This is the middle housing of a 60 mm servo motor. It holds the wound core, joins two end brackets 63 mm apart and carries heat away. Measure from the front joint face and the axis, y up.

- Core: 56.03 mm outside, from 9.7 to 49.6 mm, fitted from the front. It reacts 3.8 N m, also when hot. A 2.02 mm radial pin at x 0, 46.1 mm keys it.
- Winding ends behind the core: radius 27.2 mm up to 55.3 mm.
- Bracket spigots: 55.98 mm front, 52.98 mm rear, each 3.2 mm long with an O-ring.
- Four M3 tie screws: (16, 26.5) and its quarter turns. A 2 mm dowel at (16, -26.5) in each end.
- Power socket on the top flat: tongue 10.4 × 4 mm at x -4.05, 57.05 mm; M2 screws at (-16, 46.9) and (4.6, 59.3); M2.5 earth stud at (-10.65, 53.1).
- Mounting screw heads, 8.5 mm across, pass at (±24.75, ±24.75).

Stay within the 60 mm square flange. Sealed to IP65; 40,000 a year.

The outline is constant from end to end, so I extrude it in 6063-T6, saw it, and bore it in one chucking. Corner flutes start 19.5 mm from the centre lines and let the screw heads pass. They leave 1.2 mm of wall round the core, against 2 mm at the flats.

That wall sets the fit. A 56 mm bore gives 0.03 mm of interference and a mean hoop stress of 70,000 × 0.03 / 56 = 38 MPa. The grip fades after about 49 K of warming, hence the key pin's hole.

At 49.6 mm the bore steps to 55 mm, a shoulder that stops the core and still clears the winding ends by 0.3 mm. It then narrows to 53 mm for the rear spigot.

The socket's slot is 10.6 × 4.2 mm. Its screw holes are flat-bottomed and 3.3 mm deep; the one nearer the rear keeps about 0.5 mm of metal over the bore, so it stays sealed. The dowel holes are 2.2 mm, since the spigots do the centring.

The model, in FreeCAD:

```python
"""Frame. Its front joint face is at z = 0, and z runs to the rear.
STACK_Z, CORE_KEY_Z, RELIEF_END and POWER_Z, and what is summed from them, count from the motor's flange face, FRONT_L ahead of that joint; the code takes FRONT_L off."""

import math
import FreeCAD as App
import Part
from FreeCAD import Vector

SIDE = 60
WING = 19.5  # half the width of a flat; the corner flutes take the rest
FLUTE_R = 4
EDGE_R = 0.8
FRONT_L = 16.5
FRAME_L = 63
LEAD = 0.5  # lead-in chamfer
BREAK = 0.3
TAP_DRILL = {2: 1.6, 2.5: 2.05, 3: 2.5}
SCREW_X, SCREW_Y = 16, 26.5
SCREW_HOLE = 3.4
DOWEL_D = 2
DOWEL_HOLE = 2.2
DOWEL_DEPTH = 4
DOWEL_AT = (SCREW_X, -SCREW_Y)
REAR_BORE_D = 53
STATOR_D = 56
STATOR_SHEET, STATOR_SHEETS = 0.35, 114
STACK_Z, STACK_L = 26.2, STATOR_SHEETS * STATOR_SHEET
STACK_END = STACK_Z + STACK_L
CORE_KEY_Z = 62.6
CHEEK_H = 5.7
BOARD_T = 1.2
RING_Z = STACK_END + CHEEK_H
RELIEF_BORE, RELIEF_END = 55, 74  # the frame's bore round the terminals
POWER_X, POWER_Z = -5.7, 69.6  # its middle
POWER_SCREW_AT = (10.3, 6.2)
POWER_PITCH = 3.3
POWER_PIN_D = 1
SOLDER_GAP = 0.05
CRANK = RING_Z + BOARD_T + SOLDER_GAP + POWER_PIN_D / 2 - POWER_Z
EARTH_D = 2.5
WINDOW = (10.6, 4.2, 2)
SMALL_D = 2
QUARTERS = (0, 90, 180, 270)


def turn(x, y, angle):
    a = math.radians(angle)
    return x * math.cos(a) - y * math.sin(a), x * math.sin(a) + y * math.cos(a)


def diagonal(at, hand=1):
    return [(at[0], hand * at[1]), (-at[0], -hand * at[1])]


TIE_POINTS = [turn(SCREW_X, SCREW_Y, a) for a in QUARTERS]
*PHASE_PINS, EARTH_PIN = [(k - 1.5) * POWER_PITCH for k in range(4)]  # W, V, U and earth
POWER_SCREWS = [(POWER_X - x, POWER_Z + y - FRONT_L) for x, y in diagonal(POWER_SCREW_AT, -1)]  # x and z on the frame


def section(corners):
    """Half section for a revolve about z, from (diameter, z) corners."""
    points = [Vector(d / 2, 0, z) for d, z in corners]
    return Part.Face(Part.makePolygon(points + points[:1]))


def fluted(length):
    """The motor's outline: a square with a flute at each corner."""
    corners = [(SIDE / 2, -WING), (SIDE / 2, WING), (WING, WING)]
    points = [Vector(*turn(x, y, a), 0) for a in QUARTERS for x, y in corners]
    body = Part.Face(Part.makePolygon(points + points[:1])).extrude(Vector(0, 0, length))

    def long_edges(shape, outer):
        found = []
        for e in shape.Edges:
            c = e.CenterOfMass
            on_flat = max(abs(c.x), abs(c.y)) > SIDE / 2 - 0.01
            if abs(c.z - length / 2) < 0.01 and on_flat == outer:
                found.append(e)
        return found

    body = body.makeFillet(FLUTE_R, long_edges(body, False))
    return body.makeFillet(EDGE_R, long_edges(body, True))


def drilled(d, depth):
    return section([(0, 0), (d + BREAK, 0), (d, -BREAK / 2), (d, -depth), (0, -depth - 0.3 * d)])


def tool(half):
    return half.revolve(Vector(0, 0, 0), Vector(0, 0, 1), 360)


def placed(shape, position, angle=0):
    """The shape turned about x, then moved to its position."""
    placement = App.Placement(position, App.Rotation(Vector(1, 0, 0), angle))
    return shape.transformed(placement.toMatrix())


STACK_STOP, RELIEF_STOP = STACK_END - FRONT_L, RELIEF_END - FRONT_L
FRAME_BORE_PROFILE = [
    (STATOR_D + 2 * LEAD, 0), (STATOR_D, LEAD), (STATOR_D, STACK_STOP), (RELIEF_BORE, STACK_STOP), (RELIEF_BORE, RELIEF_STOP),
    (REAR_BORE_D, RELIEF_STOP + (RELIEF_BORE - REAR_BORE_D) / 2), (REAR_BORE_D, FRAME_L - LEAD), (REAR_BORE_D + 2 * LEAD, FRAME_L),
]
WINDOW_AT = (POWER_X - PHASE_PINS[1], POWER_Z + CRANK - FRONT_L)
EARTH_AT, CORE_KEY_AT = (POWER_X - EARTH_PIN, POWER_Z - FRONT_L), (0, CORE_KEY_Z - FRONT_L)
WINDOW_DEPTH, WINDOW_CHAMFER = 7, 0.4
POWER_THREAD, POWER_HOLE_DEPTH = 2.7, 3.3  # flat-bottomed, so as to stay blind in the frame's wall

top = SIDE / 2
frame = fluted(FRAME_L)
frame = frame.cut(tool(section([(0, 0), *FRAME_BORE_PROFILE, (0, FRAME_L)])))
for x, y in TIE_POINTS:
    frame = frame.cut(Part.makeCylinder(SCREW_HOLE / 2, FRAME_L, Vector(x, y, 0)))
for z, angle in ((FRAME_L, 0), (0, 180)):
    frame = frame.cut(placed(tool(drilled(DOWEL_HOLE, DOWEL_DEPTH)), Vector(*DOWEL_AT, z), angle))

width, height, radius = WINDOW
window = Part.makeBox(
    width, WINDOW_DEPTH, height,
    Vector(WINDOW_AT[0] - width / 2, top - WINDOW_DEPTH, WINDOW_AT[1] - height / 2),
)
window = window.makeFillet(radius, [e for e in window.Edges if abs(e.Length - WINDOW_DEPTH) < 1e-6])
frame = frame.cut(window)
window_centre = Vector(WINDOW_AT[0], top, WINDOW_AT[1])
rim = [
    e for e in frame.Edges
    if e.CenterOfMass.y > top - 0.01 and (e.CenterOfMass - window_centre).Length < width / 2 + 0.01
]
frame = frame.makeChamfer(WINDOW_CHAMFER, rim)

for x, z in POWER_SCREWS:
    at, down = Vector(x, top, z), Vector(0, -1, 0)
    frame = frame.cut(Part.makeCylinder(TAP_DRILL[SMALL_D] / 2, POWER_HOLE_DEPTH, at, down))
    frame = frame.cut(Part.makeCylinder(SMALL_D / 2, POWER_THREAD, at, down))
for (x, z), d in ((EARTH_AT, EARTH_D), (CORE_KEY_AT, DOWEL_D)):
    frame = frame.cut(placed(tool(drilled(d, WINDOW_DEPTH)), Vector(x, top, z), -90))

result = frame
Part.show(result)
```
